- Joins a robot's two shoulder wings to its chest roll axis. Datum: where chest pitch and roll axes cross, x left, y back, z up.
- Roll idler face at y −26.3, horn face at y 60.9, eight M2 threads each on a 16 mm circle. The horn's boss is 8 × 2 mm; the idler's screw head is 5.6 × 0.7 mm. The box is lowered on.
- Wings butt at x ±39, flush at y ±24. Their tabs reach in to x ±24, outer faces y ±20.9, z 29 to 54, with M2 screws at x ±29, z 35 and 50.
- A neck frame clasps the outside at the top: M2 screws at x ±23, z 58.5.
- A tie of 1 mm wire holds each elbow's lead to the rear wall, through a hole at x ±33, z 18.5, and round the wall's lower edge.
- A block between the servos, x ±18.6, y 18 to 24, top z 9, rolls 20 degrees each way underneath.
- Stall torques: roll 2.5 N m, each shoulder 1.5 N m.
- Two a year.

Fork and box are one resin print, which saves a joint in the path of the roll torque. Two 3 mm walls and a 3.5 mm floor form a trough, open at both ends for the wings' tabs.

The horn's leg stands 37 mm behind the rear wall. The strap between them is 36 mm wide and 5.5 mm thick, and sees about 2500 / (0.3 × 36 × 5.5²) = 8 MPa of shear, with an estimated peak stress of 21 MPa. It still twists an estimated 3.4 degrees at stall, which I accept to save weight.

The servo block's corner sweeps a radius of √(18.6² + 9²) = 20.7 mm, and at 20 degrees it rises to 18.6 × sin 20° + 9 × cos 20° = 14.8 mm. The walls are cut away to at least 23 mm each side, and above the block the strap's underside is at 19 mm, so it passes.

The walls' top edges thicken to 5 mm, which leaves 2.5 mm of resin in front of the neck frame's nuts. Windows in walls and floor lighten the box.

The part in CadQuery (millimetres):

```python
"""Chest box. The middle of the yoke, open at both sides for the wings; the origin is where the chest axes cross."""

import math
import cadquery as cq

WALL = 3
FIT = 0.1  # each side, between a fork and the faces that it is screwed to
ROOM = 0.3  # over the wings' tabs, and round a counterbored screw's head
LEAD_IN = 0.5
PILOT_PLAY = 0.2  # each side of a horn's boss, and over it
IDLER_SCREW_ROOM = (6.4, 1.2)  # across and deep: a fork's room for an idler's centre screw
CLEAR = {2: 2.2, 2.5: 2.7, 3: 3.2}
NUT = {2: (4, 1.6), 2.5: (5, 2)}  # ISO 4032: across flats, high
NUT_PLAY = 0.1
CROSS, SQUARE = (0, 90, 180, 270), (45, 135, 225, 315)  # screws of a horn, degrees
UPPER_FIVE = (0, 45, 90, 135, 180)
EIGHT = CROSS + SQUARE


class MX28:
    """A Robotis Dynamixel: the output axis is z with the horn on +z, and the case reaches toward -y.

    Case, horn and hole patterns have their nominal sizes; covers, sockets and the horn's thickness are estimates.
    """

    width = 35.6
    flange = 15.5  # middle to the screw flanges
    cover = 17.75  # middle to the raised covers
    horn = 21  # middle to the faces of horn and idler
    horn_d = 22
    circle = 16
    horn_screw = 2
    row_x = 15
    boss = (8, 2)  # across and high: the hub that stands proud of the horn's face, round its sunk centre screw
    jaw = horn + FIT  # middle to the inner face of a fork on horn and idler
    boss_room = (boss[0] + 2 * PILOT_PLAY, boss[1] + PILOT_PLAY)  # width and depth of the groove that takes the horn's boss


THIN = 1.52
IDLER_PLATE_STAND = 6.5
COUPLER_T = 6.5
ROLL_CHEEK, ROLL_HALF, ROLL_WEB_Z, ROLL_WEB, ROLL_R, ROLL_SHOULDER, ROLL_ROUND, ROLL_HUB_D, ROLL_HUB = 3.5, 18, 21, 3.5, 12, 16, 6, 11, 2
ROLL_FRONT_END = 4.5
CHEST_FORK_FOOT = 11.5
ROLL_SLOT = (13, 2.5)
ROLL_STRAP = 5.5
ROLL_STRAP_RUN = 6
CHEST_STRAP_FROM = 19
CHEST_HALF_X, CHEST_HALF_Y, CHEST_LOW, CHEST_TOP, CHEST_NOTCH = 39, 24, 12.5, 62, 23
CHEST_WINDOW_HALF, CHEST_WINDOW_TOP = 17.5, 54
WING_SCREW_X = 29
WING_SCREW_Z = (35, 50)
WING_TAB_Z = (29, 54)
NECK_HALF = 31
NECK_SCREW_X = 23
NECK_SCREW_Z = 58.5
NECK_BAND_T = 5
NUT_FLOOR = 2.5
SEAM = 1
TIE_LOOP = (12, 7)
TIE_WIRE = 1
CHEST_TIE = (33, CHEST_HALF_Y - WALL - TIE_WIRE, CHEST_LOW + TIE_LOOP[1] / 2 - TIE_WIRE)
POCKET_CORNER = 2
CHEST_FLOOR_WINDOW, CHEST_SIDE_WINDOW = (0, -3, 18, 20), (28.5, 0, 15, 40)


def ring(servo, angles):
    return [(servo.circle / 2 * math.cos(math.radians(a)), servo.circle / 2 * math.sin(math.radians(a))) for a in angles]


def roll_y(servo):
    """The middle of the roll servo, behind the pitch servo of a crossed pair."""
    return servo.width / 2 + FIT + COUPLER_T + servo.flange


def idler_plate_y(servo):
    """The outer face of the idler plate, in front of the pitch servo."""
    return -(servo.row_x + IDLER_PLATE_STAND + THIN)


def roll_jaws(servo):
    """The inner faces of the fork that grips a crossed pair: on the front idler, on the roll horn."""
    return idler_plate_y(servo) - (MX28.horn - MX28.cover) - FIT, roll_y(servo) + servo.jaw


def front(y):
    """A workplane across y: x to the right, z up. Extrusions go toward -y."""
    return cq.Workplane("XZ", origin=(0, y, 0))


def slab(x0, x1, y0, y1, z0, z1):
    return cq.Workplane("XY").box(abs(x1 - x0), abs(y1 - y0), abs(z1 - z0)).translate(((x0 + x1) / 2, (y0 + y1) / 2, (z0 + z1) / 2))


def pocket(window, top, depth):
    """The room of a pocket with round corners, down from the top."""
    x, y, width, length = window
    return slab(x - width / 2, x + width / 2, y - length / 2, y + length / 2, top - depth, top).edges("|Z").fillet(POCKET_CORNER)


def idler_cheek(near, foot):
    """The fork's short cheek, with a hub, on the front idler."""
    top = ROLL_WEB_Z + ROLL_WEB
    width, depth = IDLER_SCREW_ROOM
    cheek = (
        front(near)
        .polyline([(-foot, -ROLL_FRONT_END), (foot, -ROLL_FRONT_END), (ROLL_HALF, ROLL_SHOULDER), (ROLL_HALF, top), (-ROLL_HALF, top), (-ROLL_HALF, ROLL_SHOULDER)])
        .close()
        .extrude(ROLL_CHEEK)
        .edges("|Y and <Z")
        .fillet(WALL)
        .faces(">Y")
        .edges()
        .chamfer(LEAD_IN)
    )
    hub = front(near).circle(ROLL_HUB_D / 2).extrude(ROLL_CHEEK + ROLL_HUB).faces("<Y").edges().chamfer(LEAD_IN)
    return (
        cheek.union(hub)
        .cut(slab(-foot, foot, near, near - ROLL_CHEEK - ROLL_HUB, -ROLL_FRONT_END, -ROLL_R))
        .cut(front(near).pushPoints(ring(MX28, UPPER_FIVE)).circle(CLEAR[MX28.horn_screw] / 2).extrude(ROLL_CHEEK))
        .cut(front(near).center(0, -MX28.horn_d / 2).slot2D(MX28.horn_d + width, width, 90).extrude(depth))
    )


def horn_cheek(far):
    """The fork's cheek on the roll horn: lead-in round its inner face, the horn's screw ring, and a groove that guides the horn's boss in from below."""
    top = ROLL_WEB_Z + ROLL_WEB
    width, depth = MX28.boss_room
    hole, beside = CLEAR[MX28.horn_screw], ring(MX28, SQUARE)[0][0]
    # the round end is joined to the shoulders by tangents
    angle = math.atan2(ROLL_SHOULDER, ROLL_HALF) - math.acos(ROLL_R / math.hypot(ROLL_HALF, ROLL_SHOULDER))
    x, z = ROLL_R * math.cos(angle), ROLL_R * math.sin(angle)
    return (
        front(far)
        .moveTo(x, z)
        .lineTo(ROLL_HALF, ROLL_SHOULDER)
        .lineTo(ROLL_HALF, top)
        .lineTo(-ROLL_HALF, top)
        .lineTo(-ROLL_HALF, ROLL_SHOULDER)
        .lineTo(-x, z)
        .threePointArc((0, -ROLL_R), (x, z))
        .close()
        .extrude(-ROLL_CHEEK)
        .faces("<Y")
        .edges()
        .chamfer(LEAD_IN)
        .cut(front(far).pushPoints(ring(MX28, EIGHT)).circle(hole / 2).extrude(-ROLL_CHEEK))
        .cut(front(far).center(0, -MX28.horn_d / 2).slot2D(MX28.horn_d + width, width, 90).extrude(-depth))
        # the two holes beside the groove open into it
        .cut(front(far).center(0, -beside).rect(2 * beside, hole).extrude(-depth))
    )


def roll_fork(foot, strap_from):
    """The fork on a spine pair's front idler and roll horn; the origin is where the pair's axes cross."""
    near, far = roll_jaws(MX28)
    top = ROLL_WEB_Z + ROLL_WEB
    under = top - ROLL_STRAP
    web = slab(-ROLL_HALF, ROLL_HALF, near - ROLL_CHEEK, far + ROLL_CHEEK, ROLL_WEB_Z - ROLL_ROUND / 2, top).cut(
        slab(-ROLL_HALF, ROLL_HALF, near, far, ROLL_WEB_Z - 2 * ROLL_ROUND, ROLL_WEB_Z).edges("|X").fillet(ROLL_ROUND / 3)
    )
    strap = (
        cq.Workplane("YZ")
        .polyline([(strap_from - ROLL_STRAP_RUN, ROLL_WEB_Z), (strap_from, under), (far, under), (far, ROLL_SHOULDER), (far + ROLL_CHEEK, ROLL_SHOULDER), (far + ROLL_CHEEK, ROLL_WEB_Z)])
        .close()
        .extrude(ROLL_HALF, both=True)
        .edges(cq.selectors.NearestToPointSelector((0, far, under)))
        .fillet(ROLL_ROUND / 3)
    )
    return (
        idler_cheek(near, foot)
        .union(web)
        .union(horn_cheek(far))
        .union(strap)
        .edges("|X and >Z")
        .fillet(ROLL_ROUND)
        .cut(slab(-ROLL_SLOT[0] / 2, ROLL_SLOT[0] / 2, near - ROLL_CHEEK, near - SEAM, ROLL_WEB_Z - ROLL_SLOT[1] / 2, ROLL_WEB_Z + ROLL_SLOT[1] / 2))
    )


floor = ROLL_WEB_Z + ROLL_WEB
notch = (
    cq.Workplane("XZ")
    .polyline([(-CHEST_NOTCH - WALL, CHEST_LOW), (CHEST_NOTCH + WALL, CHEST_LOW), (CHEST_NOTCH, ROLL_WEB_Z), (-CHEST_NOTCH, ROLL_WEB_Z)])
    .close()
    .extrude(CHEST_HALF_Y, both=True)
)
box = slab(-CHEST_HALF_X, CHEST_HALF_X, -CHEST_HALF_Y, CHEST_HALF_Y, ROLL_WEB_Z, floor)
for j in (1, -1):
    box = box.union(slab(-CHEST_HALF_X, CHEST_HALF_X, j * CHEST_HALF_Y, j * (CHEST_HALF_Y - WALL), CHEST_LOW, CHEST_TOP).cut(notch))
    box = box.union(slab(-NECK_HALF, NECK_HALF, j * CHEST_HALF_Y, j * (CHEST_HALF_Y - NECK_BAND_T), WING_TAB_Z[1] + ROOM, CHEST_TOP))
box = box.cut(slab(-CHEST_WINDOW_HALF, CHEST_WINDOW_HALF, -CHEST_HALF_Y, CHEST_HALF_Y, floor, CHEST_WINDOW_TOP))
box = box.union(roll_fork(CHEST_FORK_FOOT, CHEST_STRAP_FROM))

box = box.cut(pocket(CHEST_FLOOR_WINDOW, floor, ROLL_WEB))
for j in (1, -1):
    box = box.cut(pocket((j * CHEST_SIDE_WINDOW[0], *CHEST_SIDE_WINDOW[1:]), floor, ROLL_WEB))

wing_screws = [(i * WING_SCREW_X, z) for i in (1, -1) for z in WING_SCREW_Z]
neck_screws = [(i * NECK_SCREW_X, NECK_SCREW_Z) for i in (1, -1)]
tie_holes = [(i * CHEST_TIE[0], CHEST_TIE[2] + TIE_LOOP[1] / 2) for i in (1, -1)]
box = box.cut(cq.Workplane("XZ").pushPoints(wing_screws + neck_screws).circle(CLEAR[2] / 2).extrude(CHEST_HALF_Y, both=True))
box = box.cut(front(CHEST_HALF_Y).pushPoints(tie_holes).circle(CLEAR[2] / 2).extrude(WALL))

# nut pockets, open to the inside
nuts = cq.Workplane("XZ").pushPoints(neck_screws).polygon(6, 2 * (NUT[2][0] + NUT_PLAY) / math.sqrt(3))
box = box.cut(nuts.extrude(CHEST_HALF_Y - NUT_FLOOR, both=True))

result = box
```
